Each wheel of an inspection robot hangs on a swing arm, and this part is the arm's root: it turns on a 20 mm shaft and carries a flat plate that reaches forward to the wheel. With the shaft's axis as datum, the plate's underside lies 96.3 mm up and takes four M8 screws from above, 89 and 111 mm forward and 19 mm to either side of the wheel's plane; a damper's eye, 14 mm wide and 20 across, sits on a 12 mm pin 77.6 mm forward and 32 up, 16.5 mm to one side of that plane, with the damper leaning 37° back toward the shaft. The part has a lane 33 mm wide on the shaft, on that same side, including two flanged bushes of 23 mm outside diameter and 1.5 mm flange; it sees 1.18 kN from the damper, 478 N upward from the wheel 200 mm forward, and 127 N sideways at the floor, 293 mm below the plate, an M5 earth lead must reach it from outboard at any corner, and 160 a year are needed.

Shaft, damper and plate lie in three directions, and all must stay true to each other, so I mill the part from solid 6061-T6. Outline, pivot bore and pin hole are cut in one set-up.

The arm is 29.8 mm wide: the 33 mm lane less two bush flanges and 0.2 mm of play. The plate's screws are centred on the wheel and not on the lane, so the head widens to 62.8 mm. There the side force pulls with 127 × 293 / 38 / 2 = 490 N a screw. The wheel's lift, 478 N × 120 mm about the head's rear edge, adds about 850 N to each front one, little for M8 threads 15 mm deep.

The damper's eye sits in a pocket 14.4 mm wide, so its pin is held on both sides. The pocket is cut along the damper's lean and leaves room for the eye to rock. A slot 38 × 14.4 mm lightens the arm. M5 threads on both flanks of the head let one piece serve every corner.

The part in FreeCAD (millimetres):

```python
"""Rocker. Pivots about x, and rises round the damper's lower eye to the swing plate; the wheel lies toward -y."""

import FreeCAD as App
import Part
from FreeCAD import Vector

PIVOT_Z = 197  # swing arms
SLAB = 12.7
LEAD = 0.5
PITCH = {2: 0.4, 3: 0.5, 4: 0.7, 5: 0.8, 6: 1, 8: 1.25}
TAP_DEPTH = {"rim": 10, "block": 13, "case": 11, "rocker": 15, "earth": 10, "base": 11, "cheek foot": 12, "crown": 10, "sensor": 6, "bracket": 7.2, "sled": 5, "pod": 7}
LANE = 33  # width of one swing arm on the pivot shaft
DAMPER_Z, DAMPER_L, DAMPER_LEAN = 332, 129, 37  # upper eye; length between the eyes at ride height; lean from the upright
EYE_D = 20
EYE_W = 14
EYE_BORE = 12
BUSH_D = 23
BUSH_FLANGE = 1.5
ROCKER_W, ROCKER_HUB, ROCKER_FOOT, ROCKER_HEAD = LANE - 2 * BUSH_FLANGE - 0.2, 36, (80, 120), 22
ROCKER_X = LANE - BUSH_FLANGE - 0.1
ROCKER_SCREWS = [(x, y) for x in (-19, 19) for y in (89, 111)]
CASE_Z = 306


def tapped(shape, point, way, d, depth):
    """A blind thread with the drill's run-out under it."""
    shape = shape.cut(Part.makeCylinder(d / 2, depth, point, way))
    drill = round(d - PITCH[d] + 0.01, 1) / 2
    return shape.cut(Part.makeCylinder(drill, depth + 2 * PITCH[d], point, way))


def seat(shape, point, way, d, depth):
    """A bore with its lead-in."""
    shape = shape.cut(Part.makeCylinder(d / 2, depth, point, way))
    return shape.cut(Part.makeCone(d / 2 + LEAD, d / 2, LEAD, point, way))


def block(x, y, z):
    """A box between limits."""
    return Part.makeBox(x[1] - x[0], y[1] - y[0], z[1] - z[0], Vector(x[0], y[0], z[0]))


ROCKER_TOP = CASE_Z - SLAB - PIVOT_Z
ROCKER_HOLES, ROCKER_WINDOW = [Vector(x, -y, ROCKER_TOP) for x, y in ROCKER_SCREWS], (-43, 8)
EARTH_AT = (102, ROCKER_TOP - 10)  # from the pivot; the outer of the two holes takes the screw
EARTH_HOLES = {s: Vector(s * ROCKER_X, -EARTH_AT[0], EARTH_AT[1]) for s in (-1, 1)}
LOWER_EYE = App.Placement(Vector(-LANE / 2, 0, DAMPER_Z - PIVOT_Z), App.Rotation(Vector(1, 0, 0), -DAMPER_LEAN)) * App.Placement(Vector(0, 0, -DAMPER_L), App.Rotation())  # on the rocker; z runs up the damper
EYE_POCKET, EYE_POCKET_R, EYE_POCKET_Z = (EYE_W + 0.4, 34), 6, (-EYE_D / 2 - 1, 17)

(near, far), hub, neck = ROCKER_FOOT, ROCKER_HUB / 2, ROCKER_TOP - ROCKER_HEAD
side, inner = -ROCKER_X, ROCKER_W - ROCKER_X

# arm
outline = [(hub, -hub - 4), (hub, hub - 2), (-50, 26), (-86, 53), (-near, neck), (-near, ROCKER_TOP), (-far, ROCKER_TOP), (-far, neck), (-107, 30), (-86, 2)]
points = [Vector(side, y, z) for y, z in outline]
arm = Part.Face(Part.makePolygon(points + points[:1])).extrude(Vector(ROCKER_W, 0, 0))


def corners(shape):
    """The arm's edges along x."""
    return [e for e in shape.Edges if abs(e.CenterOfMass.x - (side + inner) / 2) < 0.01]


arm = arm.makeFillet(hub - 1, [e for e in corners(arm) if e.CenterOfMass.y > 0])
arm = arm.makeFillet(10, [e for e in corners(arm) if e.CenterOfMass.y < -40 and e.CenterOfMass.z < neck - 1])

# window
r = 14.4 / 2
h = 38 / 2 - r
slot = Part.Wire([
    Part.LineSegment(Vector(side, -h, -r), Vector(side, h, -r)).toShape(),
    Part.Arc(Vector(side, h, -r), Vector(side, h + r, 0), Vector(side, h, r)).toShape(),
    Part.LineSegment(Vector(side, h, r), Vector(side, -h, r)).toShape(),
    Part.Arc(Vector(side, -h, r), Vector(side, -h - r, 0), Vector(side, -h, -r)).toShape(),
])
window = Part.Face(slot).extrude(Vector(ROCKER_W, 0, 0))
window.rotate(Vector(0, 0, 0), Vector(1, 0, 0), -11)
window.translate(Vector(0, *ROCKER_WINDOW))
arm = arm.cut(window)

# head
rocker = arm.fuse(block((inner, ROCKER_X), (-far, -near), (neck, ROCKER_TOP))).removeSplitter()

# damper eye
w, l = EYE_POCKET
pocket = block((-w / 2, w / 2), (-l / 2, l / 2), EYE_POCKET_Z)
pocket = pocket.makeFillet(EYE_POCKET_R, [e for e in pocket.Edges if e.BoundBox.ZLength > 1 and e.BoundBox.XLength < 0.01 and e.BoundBox.YLength < 0.01])
rocker = rocker.cut(pocket.transformed(LOWER_EYE.toMatrix()))

# pivot bushes
rocker = seat(rocker, Vector(-ROCKER_X, 0, 0), Vector(1, 0, 0), BUSH_D, ROCKER_W)
rocker = seat(rocker, Vector(inner, 0, 0), Vector(-1, 0, 0), BUSH_D, ROCKER_W)

# damper bolt
bolt = Part.makeCylinder(EYE_BORE / 2 - 0.01, ROCKER_W, Vector(-ROCKER_W / 2, 0, 0), Vector(1, 0, 0))
rocker = rocker.cut(bolt.transformed(LOWER_EYE.toMatrix()))

# threads
for point in ROCKER_HOLES:
    rocker = tapped(rocker, point, Vector(0, 0, -1), 8, TAP_DEPTH["rocker"])
for s, point in EARTH_HOLES.items():
    rocker = tapped(rocker, point, Vector(-s, 0, 0), 5, TAP_DEPTH["earth"])

result = rocker
Part.show(result)
```
